Small ball-guided sliders move on top of a joystick head, between two knob barrels. They need a cover against dust and fingers.

Datum: the joystick's axis at the base plate's top, y rearward.

1. The moving parts reach z = 11.8. With their travel they reach y = -7.8 in front within x = ±5, y = -7 within x = ±9.5, and x = ±11.5 at the sides, between y = -5 and 5.
2. An arm leaves the space toward the right rear, passing x = 12 at y = 4.5.
3. Fixed brackets begin at x = ±14.5.
4. The plate has two M2.5 threads at x = ±3.3, y = -10.1. They go right through it, 4 mm there. The joystick's socket rises to their lower end, so no screw may come out below.
5. A hand may lean on the cover with 50 N, and it must not touch the sliders.
6. It is in full view of the user. 200 a year.

A round cover of 28 mm fits between the brackets with 0.5 mm at each side, and can be turned from bar with a clean visible face. It is then hollowed on the mill and anodised.

The pocket is 24 mm wide and starts at y = -8, which clears the moving parts on all sides. It is 12.2 mm high, 0.4 mm above them. The walls stop at y = 3, so the arm can leave at the rear while the round roof still covers the guide.

The front is left solid for two countersunk M2.5 screws. They pass the full 14.5 mm height and draw the cover straight onto the plate. At 18 mm long they hold by 3.5 mm of thread, and end 0.5 mm short of the socket.

The roof is 2.3 mm thick. With 50 N on its rear edge, 11 mm beyond the walls, it sees roughly 50 x 11 / 24 = 23 MPa, and bends by a few hundredths of a millimetre at most. The gap of 0.4 mm remains.

The part in build123d (millimetres):

```python
"""Head cover."""

from math import radians, tan
from typing import NamedTuple
from build123d import *

LEAD_IN = 0.3
PITCH = {2: 0.4, 2.5: 0.45, 3: 0.5, 4: 0.7, 5: 0.8, 8: 1.25}
CLEAR = {2: 2.4, 2.5: 2.9, 3: 3.4}
SUNK_D = {2: 4.5, 2.5: 5.6}
POINT = tan(radians(31))  # a drill's point, height to radius
Z = Vector(0, 0, 1)
DIMPLE_D = 1  # in the middle of a turned face
COVER_D, COVER_H, COVER_ROOM = 28, 14.5, (24, -8, 3, 12.2)  # room: width, front, end of the walls, height


class Bore(NamedTuple):
    """A hole: plain, tapped, reamed or flat-bottomed. core is the drilled depth of a blind hole, sink its countersink."""
    at: tuple
    along: Vector
    d: float
    depth: float
    kind: str = "drill"
    core: float = 0
    sink: float = 0

    @property
    def drill(self):
        return round({"tap": self.d - PITCH.get(self.d, 0), "ream": self.d - 0.2}.get(self.kind, self.d) * 20) / 20


def section(*corners):
    """The half section of a turned shape, through corners (diameter, z) or (diameter, z, chamfer)."""
    spots = [Vector(c[0] / 2, c[1]) for c in corners]
    points = []
    for k, (corner, spot) in enumerate(zip(corners, spots)):
        beside = (spots[k - 1], spots[(k + 1) % len(spots)])
        points += [spot + (other - spot).normalized() * corner[2] for other in beside] if len(corner) > 2 else [spot]
    with BuildSketch(Plane.XZ) as sketch:
        Polygon(*points, align=None)
    return sketch.sketch


def cut(bores):
    """Sinks these holes into the part being built."""
    for b in bores:
        mouth = [(b.sink + 0.04, 0.02), (b.d, (b.d - b.sink) / 2)] if b.sink else [(b.d, 0.02)]
        floor = [(b.drill, -b.depth)] * (b.core > b.depth) + [(b.drill, -b.core)] * (b.core > b.depth) + [(0, -b.core - b.drill / 2 * POINT)] if b.core else [(0, -b.depth)]
        cutter = Solid.revolve(section((0, 0.02), *mouth, (b.d, -b.depth), *floor).face(), 360, Axis.Z)
        add(facing(b.at, -b.along) * cutter, mode=Mode.SUBTRACT)


def facing(at, way):
    return Location(Plane(at, z_dir=way))


COVER_SCREWS = [(x, -10.1) for x in (-3.3, 3.3)]
COVER_BORES = [Bore((x, y, COVER_H), -Z, CLEAR[2.5], COVER_H, sink=SUNK_D[2.5]) for x, y in COVER_SCREWS]

width, front, wall_end, height = COVER_ROOM
with BuildPart() as cover:
    revolve(section((0, 0), (COVER_D, 0, LEAD_IN), (COVER_D, COVER_H, 0.6), (DIMPLE_D, COVER_H), (0, COVER_H - DIMPLE_D / 2)), Axis.Z)
    with BuildSketch():
        with Locations((0, front)):
            RectangleRounded(width, COVER_D, 4.5, align=(Align.CENTER, Align.MIN))
        with Locations((0, wall_end)):
            Rectangle(2 * COVER_D, COVER_D, align=(Align.CENTER, Align.MIN))
    extrude(amount=height, mode=Mode.SUBTRACT)
    cut(COVER_BORES)

result = cover.part
```
